Under a drone's hub a tray carries the battery, and the payload hangs below it: 5.1 kg in all, on four of these posts at the corners of a 108 x 155 mm rectangle. The tray's top is 118 mm below the hub's underside. At the top, an M3 stud sticks 4.5 mm out of the hub.

At the bottom the tray is 1.5 mm thick, and a rail hanger beneath it has an M3 thread 7 mm deep that opens into a bore, where nothing may poke through. Landings reach 5 g. The battery slides in lengthwise between the two rows of posts, so nothing may cross from left to right. 800 a year.

Each post carries 5.1 x 9.81 / 4 = 12.5 N per g, or 63 N in a hard landing. That is only about 13 MPa in an M3 thread, so sideways stiffness decides the thickness.

A 6 mm rod of 7075 with both ends held gives 12EI/L³ = 33 N/mm. Four let the load move 0.4 mm under 1 g sideways. The hub and tray will give as well, so the sway has to be tested in flight; braces from left to right would block the battery.

The post is turned in one piece. A 6.5 mm M3 stud passes the tray and enters the hanger by 5 mm, 2 mm short of its bore, so one thread clamps both. The top has an M3 thread 8 mm deep for the hub's stud. Two flats, 5 mm across, take a spanner near the bottom.

CAD program (CadQuery, mm):

```python
"""Hanger post."""

import math
import cadquery as cq


def tan(angle):
    return math.tan(math.radians(angle))


M3 = 3
M3_CORE = 2.5
THREAD_DEPTH, RUN_ON = 6, 1.5  # blind threads, and the drill beyond them
POST_D, POST_L, POST_STUD_L, POST_FLATS, POST_FLAT_L = 6, 118, 6.5, 5, 8


def half_section(points):
    """The outline that a round piece is revolved from: (radius, z) corners."""
    return cq.Workplane("XZ").polyline(points).close()


def tapped(top, depth=THREAD_DEPTH):
    """A blind M3 thread."""
    end = depth + RUN_ON
    section = [(0, 0), (M3 / 2, 0), (M3 / 2, depth), (M3_CORE / 2, depth), (M3_CORE / 2, end), (0, end + M3_CORE / 2 / tan(70))]
    return half_section([(r, top - z) for r, z in section]).revolve(360, (0, 0), (0, 1))


POST_OUTSIDE = [(M3 / 2 - 0.4, -POST_STUD_L), (M3 / 2, 0.4 - POST_STUD_L), (M3 / 2, 0), (POST_D / 2, 0), (POST_D / 2, POST_L)]

flats = (
    cq.Workplane("XY", origin=(0, 0, 2 * POST_FLAT_L))
    .pushPoints([(0, side * (POST_FLATS + 1) / 2) for side in (1, -1)])
    .box(POST_D, 1, POST_FLAT_L)
)

post = (
    half_section([(0, -POST_STUD_L), *POST_OUTSIDE, (0, POST_L)])
    .revolve(360, (0, 0), (0, 1))
    .cut(tapped(POST_L, THREAD_DEPTH + 2))
    .cut(flats)
)

result = post
```
